Where a robot's cable harness and air hose leave the turning frame for the swinging arm, they need a fixed point from which their free loop starts. Datum: the frame's turning axis and its flat top, z = 0; mm.

- Fixing: two M8 threads in the top, at (114, −14) and (114, 22).
- Two rubber-lined clips sit on a flat that faces −x at x = 93, with M5 screws at z 170: y 59.5 for the 20 mm harness, y 112 for the 10 mm hose.
- Two motor leads cross below along x, at y 58 and 90, up to z 30, and must stay free.
- The moving loop pulls with up to 50 N in any direction.
- Dry, dusty hall. One per robot, 400 a year.

An angle bracket from one piece of sheet does this: a foot with two M8 holes, and an upright with two M5 holes. It is laser-cut and bent once, which needs no tool of its own.

The foot spans only y −28 to 36, so the leads pass beside it. Above them the upright leans out to y 126 and carries the clips over the leads. Its top ends 14 mm above the clip screws.

The load decides the thickness. 50 N at 170 mm gives 8.5 N m at the bend, where the sheet is 64 mm wide. At 3.04 mm the stress is 8,500/(64 × 3.04²/6) = 86 N/mm², and 120 across the foot's two holes, where 46 mm remain. Sheet of 2 mm would see 199 N/mm², above the 140 or so at which soft DC01 may start to yield. The bend has an inside radius of 3.5 mm. Paint keeps the steel from rusting.

The model, in CadQuery:

```python
"""Cable stand. Its x = 0 is the upright's face on the foot's side, 96 from the turning axis; y and z are the brief's."""

import cadquery as cq

METRIC = {3: (0.5, 3.4, 6.5, 5.5), 4: (0.7, 4.5, 8, 7), 5: (0.8, 5.5, 10, 8.5), 6: (1, 6.6, 11, 10), 8: (1.25, 9, 15, 13),
          10: (1.5, 11, 18, 16), 12: (1.75, 13.5, 20, 18), 16: (2, 17.5, 26, 24), 20: (2.5, 22, 33, 30)}
CLIPS = {8: (12.5, 4.7, 281, 4.9, 0.9), 10: (13, 5.34, 285, 5.4, 1.1), 20: (18.5, 7.96, 299, 8.2, 2.1), 28: (22.5, 9.66, 305, 10.4, 2.9)}
FRAME_TOP = 340
STAND_SHEET = 3.04
STAND_BEND = 3.5
STAND_CLIP_Z = 510
STAND_CLIPS = {20: (78, -1), 10: (99, 1)}
STAND_FOOT, STAND_SCREWS = 32, [(18, -14), (18, 22)]

STAND_TOP, STAND_SIDES = STAND_CLIP_Z - FRAME_TOP + 14, (STAND_SCREWS[0][1] - 14, STAND_SCREWS[1][1] + 14)
STAND_HOLES = [(y + side * CLIPS[d][0], STAND_CLIP_Z - FRAME_TOP) for d, (y, side) in STAND_CLIPS.items()]


def stand_outline(bottom):
    """The upright reaches over the leads of motor 1."""
    return [(STAND_SIDES[0], bottom, 0), (STAND_SIDES[1], bottom, 0), (STAND_SIDES[1], 80, 20), (126, STAND_TOP - 30, 8), (126, STAND_TOP, 8), (30, STAND_TOP, 20), (STAND_SIDES[0], 100, 30)]


t, r = STAND_SHEET, STAND_BEND
width = STAND_SIDES[1] - STAND_SIDES[0]
middle = sum(STAND_SIDES) / 2

# Upright
outline = stand_outline(0)
stand = cq.Workplane("YZ").polyline([(y, z) for y, z, _ in outline]).close().extrude(-t)
for y, z, radius in outline:
    if radius:
        stand = stand.edges(cq.selectors.NearestToPointSelector((-t / 2, y, z))).fillet(radius)

# Foot and bend
foot = cq.Workplane("XY", origin=(-t, STAND_SIDES[0], 0)).box(STAND_FOOT + t, width, t, centered=False)
stand = (
    stand.union(foot)
    .edges(cq.selectors.NearestToPointSelector((0, middle, t))).fillet(r)
    .edges(cq.selectors.NearestToPointSelector((-t, middle, 0))).fillet(r + t)
)

# Clip and screw holes
stand = stand.cut(cq.Workplane("YZ").pushPoints(STAND_HOLES).circle(METRIC[5][1] / 2).extrude(-t))
stand = stand.cut(cq.Workplane("XY").pushPoints(STAND_SCREWS).circle(METRIC[8][1] / 2).extrude(t))

result = stand
```
